Where two overhead tracks meet, each has a safety gate that only the other track may hold open. One track slides sideways into line, from either direction, and this cam, fixed to the square tie of one track, must then push back the finger of the opposite gate. Datum is that gate's pivot. The tie's face is 103 mm away, level. The finger is 20 mm wide and hangs to 62 mm below the pivot, its face 20 mm toward the tie; in line, it must be pushed back until the contact lies right under the pivot. It resists with about 25 N. The top of the cam is 40 mm below the pivot on one track and 49 mm on the other, because the two cams pass over each other. Wet greenhouse air; 600 a year.

The finger arrives from the side and has to be moved 20 mm at right angles to that motion, so the part is a flat wedge with a flank on each side. The flanks slope at 30 degrees and are 30 mm deep. Their outer corners therefore start 10 mm behind the finger's face and catch it with room to spare. Those corners have a 4 mm radius so that they do not dig in.

The tip is a 6 mm flat, which holds the finger at full stroke when the tracks are in line. From 110 mm across the flanks the plate narrows to 55 mm at the root, which butts against the tie 103 mm from the tip and is welded there.

At full stroke the finger leans by up to 30 degrees, so up to half of its 25 N presses down on the tip, and about 22 N lies in the plane of the plate. 12.5 N at 103 mm bends the 55 x 4 mm root with only about 9 MPa, so 4 mm of steel is ample. With tops 9 mm apart in height, 4 mm plate leaves 5 mm between passing cams. S235 is laser cut and galvanised with the tie.

The model, in build123d:

```python
"""Gate cam. Its tip is the origin, under the other side's pivot; its root butts on the gauge tie toward +Y."""

from collections import namedtuple
from math import radians, tan
from build123d import *

X = Vector(1, 0, 0)
Tube = namedtuple("Tube", "w h wall length holes", defaults=[()])
Drill = namedtuple("Drill", "z side d through offset", defaults=[False, 0])
CLEAR = {3: 3.2, 4: 4.5, 5: 5.5, 6: 6.6, 8: 9, 10: 11}
GAUGE = 650
RAIL_X = GAUGE / 2
HANGER_BAR = 26
HANGER_OUT = 82
FEED_BOX_Y = 800
FEED_BOX_BOLTS = 168
FRAME_EARTH_Y = 915
STRINGER_Y = (-995, 950)
STRINGER = Tube(30, 30, 3, STRINGER_Y[1] - STRINGER_Y[0],
                [Drill(y - STRINGER_Y[0], X, CLEAR[6], True) for y in (FEED_BOX_Y - FEED_BOX_BOLTS / 2, FEED_BOX_Y + FEED_BOX_BOLTS / 2, FRAME_EARTH_Y)])
STRINGER_X = RAIL_X + HANGER_OUT - HANGER_BAR / 2
GAUGE_TIE = Tube(30, 30, 1.5, 2 * STRINGER_X + STRINGER.w)  # the square tie that the root is welded to
GATE_T = 4
GATE_PIVOT = 25
GATE_TIE = 93
GATE_CAM_W, GATE_CAM_TIP, GATE_CAM_ANGLE = 110, 6, 30

root, ramp = GATE_PIVOT + GATE_TIE - GAUGE_TIE.w / 2, (GATE_CAM_W - GATE_CAM_TIP) / 2 * tan(radians(GATE_CAM_ANGLE))
half = [(GATE_CAM_TIP / 2, 0), (GATE_CAM_W / 2, ramp), (GATE_CAM_W / 4, root)]
with BuildPart() as cam:
    with BuildSketch() as outline:
        Polygon(*half, *[(-x, y) for x, y in half[::-1]], align=None)
        fillet(outline.vertices().group_by(Axis.Y)[1], 4)
    extrude(amount=-GATE_T)

result = cam.part
```
